A small servo motor turning at up to 15,300 rpm hands its 11 mN m of stall torque to the gear train through this part. It sits on a 1.5 mm steel shaft, knurled to 1.6 mm, that ends 4.3 mm above the motor's face; a bearing boss takes up the first 1.4 mm. It drives a 45-tooth brass wheel of module 0.3, shifted in by 0.3 module, at 3.75:1, with 8.58 mm between axes and the wheel lying 2.8 to 3.8 mm above the motor's face, inside a fixed bore 4.9 mm wide with its roof at 4.6 mm; 100,000 a year.

A ratio of 3.75 to a 45-tooth wheel fixes 12 teeth. At 20° pressure angle so few teeth would be undercut, so they are shifted out by 0.3 module. This matches the wheel's inward shift and makes the pinion 4.38 mm over its tips, which clears the 4.9 mm bore.

The load is small: 11 / 1.8 = 6.1 N on the teeth, or about 58 MPa at their roots over the 1 mm wheel. Free-cutting brass C360 is ample and quick to turn, drill and hob from bar.

The pinion is 2.6 mm long, more than the mesh needs, to give the press fit length on the shaft. It fills the height from just above the boss to the shaft's end. The bore is 1.45 mm, tight on the knurl, with a lead-in at one end, and leaves 0.8 mm of metal under the tooth roots.

The model, in build123d:

```python
"""Motor pinion, on the z axis. z = 0 is its end toward the motor, 1.7 above the motor's face."""

import math
from build123d import *

LEAD_IN = 0.3
PRESSURE_ANGLE, SHIFT, BACKLASH, ROOT_FILLET = 20, 0.3, 0.025, 0.3  # pinions shifted out, wheels in
FINE_M = 0.3
MOTOR_TEETH = 12
MOTOR_PINION_L, MOTOR_PINION_BORE = 2.6, 1.45


def level(z):
    return Plane.XY.offset(z)


def tan(angle):
    return math.tan(math.radians(angle))


def polar(radius, angle):
    return radius * math.cos(angle), radius * math.sin(angle)


def seat(d, z, depth, lead=LEAD_IN):
    """A straight seat on the z axis with a lead-in at its mouth z; depth is signed."""
    with BuildPart() as hole:
        with BuildSketch(Plane.XZ):
            Polygon((0, z), (d / 2 + lead * tan(30), z), (d / 2, z + math.copysign(lead, depth)), (d / 2, z + depth), (0, z + depth), align=None)
        revolve(axis=Axis.Z)
    return hole.part


def tip_d(teeth, module, shift):
    return module * (teeth + 2 + 2 * shift)


def root_d(teeth, module, shift):
    return module * (teeth - 2.5 + 2 * shift)


def flank(teeth, module, shift, top, steps):
    """(radius, half the tooth's angle) along an involute flank, from above the root fillet to the radius top."""
    pitch, a = module * teeth / 2, math.radians(PRESSURE_ANGLE)
    base, start = pitch * math.cos(a), root_d(teeth, module, shift) / 2 + ROOT_FILLET * module
    half = (module * (math.pi / 2 + 2 * shift * math.tan(a)) - BACKLASH) / (2 * pitch) + math.tan(a) - a
    radii = [start + (top - start) * k / steps for k in range(steps + 1)]
    rolls = [math.acos(min(base / r, 1)) for r in radii]
    return [(r, half - math.tan(b) + b) for r, b in zip(radii, rolls)]


def toothed(z, teeth, module, shift):
    """A spur gear in plan at height z, with a tooth on +x."""
    side, root = flank(teeth, module, shift, tip_d(teeth, module, shift) / 2, 4), root_d(teeth, module, shift) / 2
    (foot, at_foot), (tip, at_tip), step = side[0], side[-1], 2 * math.pi / teeth
    at_root, radius = at_foot + 0.9 * ROOT_FILLET * module / root, ROOT_FILLET * module
    with BuildSketch(level(z)) as gear:
        with BuildLine() as tooth:
            RadiusArc(polar(root, -at_root), polar(foot, -at_foot), radius)
            Spline([polar(r, -a) for r, a in side])
            ThreePointArc(polar(tip, -at_tip), (tip, 0), polar(tip, at_tip))
            Spline([polar(r, a) for r, a in reversed(side)])
            RadiusArc(polar(foot, at_foot), polar(root, at_root), radius)
            ThreePointArc(polar(root, at_root), polar(root, step / 2), polar(root, step - at_root))
            add([edge.rotate(Axis.Z, 360 * k / teeth) for k in range(1, teeth) for edge in tooth.edges()])
        make_face()
    return gear.sketch


with BuildPart() as gear:
    extrude(toothed(0, MOTOR_TEETH, FINE_M, SHIFT), MOTOR_PINION_L)
    add(seat(MOTOR_PINION_BORE, 0, MOTOR_PINION_L, LEAD_IN), mode=Mode.SUBTRACT)

result = gear.part
```
